- Part of the plain hinge on the inner side of a leg brace's ankle; it ties the plastic foot shell to the pivot.
- Datum: the pivot; x toward the heel, z up.
- Pivot: an 8 mm pin in a bush, 10 mm outside and 3 mm long, which this part holds.
- Foot shell: a 3 mm wall that starts 34 mm below the pivot and leans 2.6 degrees toward the leg as it goes down. Its outer face meets the plane of the hinge's leg side 32 mm below the pivot.
- M4 nuts sit in the wall at (-18, -56) and (4, -51). The second screw also holds a strap.
- The shank's bar turns against the other face, on a 16 mm washer.
- Load: the outer joint takes the ankle's moment. Allow 100 N across the axis, a tenth of the wearer's weight.
- Sweat and rain. Yearly need: 300.

With only 100 N to carry, this is a flat strip with one bend. I cut it from 3 mm 304 plate, which stands sweat without a coating and gives the bush its full length.

The eye has a radius of 11 mm round the 10 mm bush seat, which is reamed and has a lead-in for pressing. Below it the front edge is scooped, so that the neck is about 19 mm wide. The pin's 100 N at 33 mm bends that neck with 3.3 N m, or about 18 MPa.

The bend lies 32 mm below the pivot, just above the shell's edge: 2.6 degrees, with a 30 mm inside radius. So the eye stays square to the pin while the foot lies flat on the leaning wall. Without the bend, the screws would pull the wall out of shape. The two 4.5 mm screw holes are drilled square to the wall, and each has a 7 mm radius of metal round it.

The model, in FreeCAD:

```python
"""Inner stirrup, drawn lying flat: x toward the heel, y up, z toward the leg; the origin is on the pivot's axis, in the face on the bar's side.

The screws' places are given as the brace stands: z up, with the pivot at ANKLE_Z.
"""

import math
import FreeCAD as App
import Part
from FreeCAD import Vector

ANKLE_Z = 84
FOOT_DRAFT = (2.6, (0, 0, 1), 52)
INSTEP_SCREW = (4, 33)
INNER_STIRRUP_SCREW = (-18, 28)
STIRRUP_BEND = 30
INNER_T = 3
INNER_BUSH_D = 10


def turn(point, angle):
    c, s = math.cos(math.radians(angle)), math.sin(math.radians(angle))
    return (point[0] * c - point[1] * s, point[0] * s + point[1] * c)


def line(a, b):
    return Part.LineSegment(a, b).toShape()


def arc(a, b, c):
    return Part.Arc(a, b, c).toShape()


def lobes(rolls):
    """The face in a taut closed line round rolls (x, y, r): r > 0 turns left, r < 0 right."""
    runs, edges = [], []
    for a, b in zip(rolls, rolls[1:] + rolls[:1]):
        span = Vector(b[0] - a[0], b[1] - a[1], 0)
        lean = math.degrees(math.asin((b[2] - a[2]) / span.Length))
        way = App.Rotation(Vector(0, 0, 1), -lean).multVec(span)
        way.normalize()
        right = Vector(way.y, -way.x, 0)
        runs.append((Vector(a[0], a[1], 0) + right * a[2], Vector(b[0], b[1], 0) + right * b[2], way))
    for k, (start, end, way) in enumerate(runs):
        x, y, r = rolls[(k + 1) % len(rolls)]
        onward, _, next_way = runs[(k + 1) % len(runs)]
        out = way - next_way
        out.normalize()
        edges.append(line(start, end))
        edges.append(arc(end, Vector(x, y, 0) + out * abs(r), onward))
    return Part.Face(Part.Wire(edges))


LEAD_IN = 0.6


def inner_stirrup_outline():
    return lobes([(0, 0, 11), (-23, -33, -15), *[(x, z - ANKLE_Z, 7) for x, z in (INNER_STIRRUP_SCREW, INSTEP_SCREW)]])


angle = FOOT_DRAFT[0]
knee = FOOT_DRAFT[2] - ANKLE_Z
bend_y = knee + (STIRRUP_BEND + INNER_T / 2) * math.tan(math.radians(angle / 2))
bend_z = INNER_T + STIRRUP_BEND


def on_strip(r, a, along=0):
    """A point of the strip's section: at radius r and angle a of the bend, then straight on."""
    y, z = turn((-along, -r), -a)
    return Vector(-40, bend_y + y, bend_z + z)


def inner_stirrup_holes():
    """The screws' holes, square to the leaning part of the strip."""
    holes = []
    for x, z in (INNER_STIRRUP_SCREW, INSTEP_SCREW):
        hole = Part.makeCylinder(4.5 / 2, INNER_T + 2, Vector(x, z - ANKLE_Z, -1))
        hole.rotate(Vector(0, knee, INNER_T), Vector(1, 0, 0), -angle)
        holes.append(hole)
    return holes


# it is bent to lie on the shell's wall
near, far = STIRRUP_BEND, STIRRUP_BEND + INNER_T
top = bend_y - 15
section = Part.Wire([
    line(on_strip(near, 0, top), on_strip(near, 0)),
    arc(on_strip(near, 0), on_strip(near, angle / 2), on_strip(near, angle)),
    line(on_strip(near, angle), on_strip(near, angle, 40)),
    line(on_strip(near, angle, 40), on_strip(far, angle, 40)),
    line(on_strip(far, angle, 40), on_strip(far, angle)),
    arc(on_strip(far, angle), on_strip(far, angle / 2), on_strip(far, 0)),
    line(on_strip(far, 0), on_strip(far, 0, top)),
    line(on_strip(far, 0, top), on_strip(near, 0, top)),
])
strip = Part.Face(section).extrude(Vector(80, 0, 0))

outline = inner_stirrup_outline()
outline.translate(Vector(0, 0, -10))
stirrup = strip.common(outline.extrude(Vector(0, 0, 20)))

stirrup = stirrup.cut(Part.makeCylinder(INNER_BUSH_D / 2, INNER_T))
stirrup = stirrup.cut(Part.makeCone(INNER_BUSH_D / 2, (INNER_BUSH_D + LEAD_IN) / 2, LEAD_IN / 2, Vector(0, 0, INNER_T - LEAD_IN / 2)))
for hole in inner_stirrup_holes():
    stirrup = stirrup.cut(hole)

result = stirrup
Part.show(result)
```
